The rear door of a trailer hangs in a steel frame that swings sideways on pivots at the left. This part ends its swing at the right when it shuts, so that seal and latches always meet in the same place.

- On the chassis side: a square tube, 40 x 40 x 4 with corner radius 6, running across. Its rear face is the datum.
- On the door side: the frame's lower tube, 40 high and at the same height. Its front face must stop 6 mm behind the datum.
- Place: centred 760 mm right of the trailer's centre line, 1572 mm from the pivots.
- Load: a push of 150 N at the door's free edge, and slamming.
- Wet and salt; 1,500 a year.

A stop that sets a distance should not give or wear, so I make it of steel, not rubber: a 6 mm plate of S235, as thick as the gap itself. No adjustment is needed.

It is 40 x 40, the full height of both tubes, so they still meet squarely if the door hangs a little low. Over that area 150 N is about 0.1 MPa, and a slam does no harm either.

The plate is laser-cut with corners of 4 and welded to the chassis tube. Its upper and lower edges lie over the tube's rounded corners, which leaves a natural groove for the weld. It is galvanised with the chassis.

CAD program (OpenSCAD, mm):

```openscad
// Carrier stop, the plate between the two tubes, drawn flat about its own centre.
//
// z runs through its thickness and points to the trailer's front: the face at z = 3 lies on the chassis tube's rear face, the datum.
// REAR_Y is that datum and RAMP_Y the front face of the door frame's tube, both measured along the trailer.

$fn = 96;

REAR_Y = 1230;
RAMP_Y = 1236;
CARRIER = 40;
CORNER_R = 4;

linear_extrude(height = RAMP_Y - REAR_Y, center = true)
    offset(r = CORNER_R)
        square(CARRIER - 2 * CORNER_R, center = true);
```
